Design the hand grip for the pumping lever of a hydraulic hand tool. The lever ends in a painted steel channel with its open side down: 18 mm wide, 21.2 mm high, 2.5 mm thick, with 5 mm outside radii on the closed side. Its last 99 mm, behind a small shoulder, is straight, except that the closed side droops by about 1 mm over the 13 mm next to the shoulder. The grip should cover all of that. A gloved hand pushes down with up to 400 N and pulls up between strokes, so the grip must not creep off. At the bottom of the stroke the middle of the channel is 66 mm from the axis of another grip, 31 mm across. Leave at least 28 mm between the two for fingers. Expect mineral oil, rain and dirt. Yearly need: 4,000.

Nitrile rubber suits the oil and can be stretched over the channel. It is moulded round a core that draws out of the open end.

The hollow follows the channel, so the grip cannot turn. It is 0.4 mm a side smaller just inside the mouth and 0.7 mm at the far end, which makes it cling. The first 1.5 mm flares to 0.3 mm a side larger, to get it started. Grip cement holds it against the upward pull and fills the small gap over the drooping back. A 3 mm hole through the closed end lets air out as the grip goes on.

Outside it is round and 102 mm long, enough for a gloved palm. Seven ribs of 31 mm rise from 28.8 mm necks, and a 32.5 mm rim at each end keeps the hand from sliding off. Between ribs, about 2 mm of rubber remains over the channel's corners. More than 30 mm stays free for fingers.

The part in FreeCAD (millimetres):

```python
"""Lever grip. Z is its axis, from the open end at z = 0; the channel's closed side, the brief's top, faces +X, and the channel's middle is at x = 1.2."""

import FreeCAD as App
import Part
from FreeCAD import Vector

TUBE_D = 25
SHEET = 2.5
LEVER_W = 18
LEVER_R = 2.5
GRIP_LENGTH = 102
GRIP_D = 31
GRIP_NECK_D = 28.8
GRIP_RIM = 3
GRIP_END = 3
GRIP_BULGES = 7
TANG_TOP = 11.8
TANG_BOTTOM = -9.4
GRIP_RIM_D, GRIP_BORE = 32.5, [(0, TUBE_D + 0.6), (1.5, TUBE_D - 1.2), (GRIP_LENGTH - GRIP_END, TUBE_D - 1.6), (GRIP_LENGTH - GRIP_END, 3), (GRIP_LENGTH, 3)]
TANG_FIT = [(0, -0.3), (1.5, 0.4), (GRIP_LENGTH - GRIP_END, 0.7)]  # how much smaller than the channel the lever's grip is moulded, a side


def grip_outside():
    rim, neck = 2 * GRIP_RIM, GRIP_NECK_D / 2
    pitch = (GRIP_LENGTH - 2 * rim - 1) / GRIP_BULGES
    start = rim + 0.5

    def arc(*points):
        return Part.Arc(*[Vector(x, 0, z) for x, z in points]).toShape()

    edges = [
        Part.makeLine(Vector(0, 0, 0), Vector(neck - 1, 0, 0)),
        arc((neck - 1, 0), (GRIP_RIM_D / 2, start / 2), (neck, start)),
    ]
    for z in (start + k * pitch for k in range(GRIP_BULGES)):
        edges.append(arc((neck, z), (GRIP_D / 2, z + pitch / 2), (neck, z + pitch)))
    edges += [
        arc((neck, GRIP_LENGTH - start), (GRIP_RIM_D / 2, GRIP_LENGTH - start / 2), (neck - 1, GRIP_LENGTH)),
        Part.makeLine(Vector(neck - 1, 0, GRIP_LENGTH), Vector(0, 0, GRIP_LENGTH)),
        Part.makeLine(Vector(0, 0, GRIP_LENGTH), Vector(0, 0, 0)),
    ]
    return Part.Face(Part.Wire(edges)).revolve(Vector(0, 0, 0), Vector(0, 0, 1), 360)


def tang_room():
    """The hollow of the lever's grip, shaped like the channel, and its vent."""
    def section(z, less):
        half, top, bottom, radius = LEVER_W / 2 - less, TANG_TOP - less, TANG_BOTTOM + less, LEVER_R + SHEET - less
        corners = [
            (top - radius, -half + radius, radius, 270),
            (top - radius, half - radius, radius, 0),
            (bottom + 1, half - 1, 1, 90),
            (bottom + 1, -half + 1, 1, 180),
        ]
        arcs = [Part.makeCircle(r, Vector(x, y, z), Vector(0, 0, 1), a, a + 90) for x, y, r, a in corners]
        edges = []
        for i, arc in enumerate(arcs):
            before = arcs[i - 1]
            edges.append(Part.makeLine(before.valueAt(before.LastParameter), arc.valueAt(arc.FirstParameter)))
            edges.append(arc)
        return Part.Wire(edges)

    sections = [section(*fit) for fit in [(-20, TANG_FIT[0][1]), *TANG_FIT]]
    vent_z, vent_d = GRIP_BORE[-2]
    vent = Part.makeCylinder(vent_d / 2, GRIP_LENGTH + 15 - vent_z, Vector(0, 0, vent_z))
    return Part.makeLoft(sections, True, True).fuse(vent)


result = grip_outside().cut(tang_room())
Part.show(result)
```
